- Hangs under a steered kingpin and holds one driven wheel of a robot; 800 a year.
- Datum: where wheel axis and kingpin axis cross, 150 above the ground; mm.
- Kingpin flange: 76 across, facing down at 156 up. It has two holes for M8 at ±24 fore and aft, 12 inboard, and two 5.03 reamed holes at ±33, 5.5 inboard. An 8 mm cable leaves its middle and turns inboard at 128 up.
- Hub housing: seats on the datum plane from outboard, with a 52 spigot 11.8 long and holes for M6 on a 70 circle. The outer ring of its inboard bearing, 42 across, ends 12 inboard and needs a stop there.
- Drive: seats 24 inboard, with a 36 spigot and four M5 threads on 70, at 45° to the housing's. A 32 mm locknut turns between 12 and 18 inboard.
- Room: within 165 of the datum, at most 60 below it; the tyre starts 10 outboard.
- Load: 441 N upward, 55 outboard, with 353 N sideways at the ground.
- Mud and spray.

Both bearing housing and drive must share one axis, so a single 24 mm plate of 6061-T6 takes them from its two faces. The 52 mm seat is bored 12 deep, so that its floor stops the bearing's outer ring, and a 36 mm bore goes on through. It pilots the drive and clears the locknut by 2 mm.

A slot 22 mm wide, cut 47 mm down from the top, lets the cable turn inboard. A 40 × 44 mm window takes out about 0.1 kg. Beside it at least 36 mm of width remain. There a skid gives 353 × 232 + 441 × 67 = 111 N m, or 32 MPa.

At the top the moment is 138 N m. The M8 threads lie at mid thickness, 12 mm from the edge, so each screw holds about 5.8 kN. They are 17 mm deep. Two 5 mm dowel holes take the location.

The round foot, 44 mm in radius, leaves 106 mm to the ground. The plate is milled from both faces, then from the top, and anodised.

The model, in OpenSCAD:

```openscad
// Carrier. The origin is the datum; y points up and z outboard.

$fn = 96;
eps = 0.01;

AXLE_Z = 150;
KINGPIN_Z = 306;
CARRIER_WINDOW = 72;
CARRIER_SCREWS = [[-24, -12], [24, -12]];
CARRIER_DOWELS = [[-33, -5.5], [33, -5.5]];
CARRIER_T = 24;
HUB_SPIGOT_D = 52;
HUB_PCD = 70;
DRIVE_SPIGOT_D = 36;
DRIVE_SCREW_SINK = 16;
HUB_BEARINGS = [-12, 14];
PITCH = [[3, 0.5], [4, 0.7], [5, 0.8], [6, 1], [8, 1.25]];
CLEAR = [[3, 3.4], [4, 4.5], [5, 5.5], [6, 6.6], [8, 9]];
REAM_ROOM = 1;

head = KINGPIN_Z - AXLE_Z;

function polar(radius, angle) = radius * [cos(angle), sin(angle)];

function circle_of(pcd, count, start = 0) =
    [for (k = [0 : count - 1]) polar(pcd / 2, start + 360 * k / count)];

function arc(centre, radius, from, to, steps = 6) =
    [for (i = [0 : steps]) centre + polar(radius, from + (to - from) * i / steps)];

// Holes down into the face at z = 0.
module drill(spots, d, depth) {
    for (p = spots)
        translate([p[0], p[1], -depth])
            cylinder(d = d, h = depth + eps);
}

// Blind threads, drilled three pitches deeper.
module tap(spots, m, depth) {
    pitch = lookup(m, PITCH);
    drill(spots, m, depth);
    drill(spots, round(10 * (m - pitch + 0.01)) / 10, depth + 3 * pitch);
}

// Blind dowel holes, drilled a little deeper.
module ream(spots, d, depth) {
    drill(spots, d, depth);
    drill(spots, d - 0.2, depth + REAM_ROOM);
}

// The plane that touches a round piece at that angle; its v runs along z.
module radial(angle, radius) {
    rotate([0, 0, angle])
        translate([radius, 0, 0])
            rotate([90, 0, 90])
                children();
}

module outline() {
    blend = 80;
    lean = atan2(44 - 38, 80 - 30);
    tangent = blend * tan(lean / 2);
    flank = concat(
        [[44, 0]],
        arc([44 - blend, 30 - tangent], blend, 0, lean),
        arc([38 + blend, 80 + tangent], blend, 180 + lean, 180),
        [[38, head]]
    );
    last = len(flank) - 1;

    difference() {
        union() {
            circle(r = 44, $fn = 192);
            polygon(concat(
                flank,
                [for (i = [last : -1 : 0]) [-flank[i][0], flank[i][1]]]
            ));
        }
        // Slot, open at the head
        translate([0, head - 36]) {
            circle(r = 11);
            translate([-11, 0])
                square([22, 36 + eps]);
        }
        // Window
        translate([0, CARRIER_WINDOW])
            offset(r = 12)
                square([40 - 2 * 12, 44 - 2 * 12], center = true);
    }
}

module carrier() {
    difference() {
        translate([0, 0, -CARRIER_T])
            linear_extrude(height = CARRIER_T)
                outline();

        drill([[0, 0]], HUB_SPIGOT_D, -HUB_BEARINGS[0]);
        drill([[0, 0]], DRIVE_SPIGOT_D, CARRIER_T + eps);
        translate([0, 0, -0.5])
            cylinder(r1 = HUB_SPIGOT_D / 2, r2 = HUB_SPIGOT_D / 2 + 0.5 + eps, h = 0.5 + eps);

        tap(circle_of(HUB_PCD, 4), 6, 14);
        drill(circle_of(HUB_PCD, 4, 45), lookup(5, CLEAR), CARRIER_T + eps);
        drill(circle_of(HUB_PCD, 4, 45), 9.5, DRIVE_SCREW_SINK);

        radial(90, head) {
            tap(CARRIER_SCREWS, 8, 17);
            ream(CARRIER_DOWELS, 5, 10);
        }
    }
}

carrier();
```
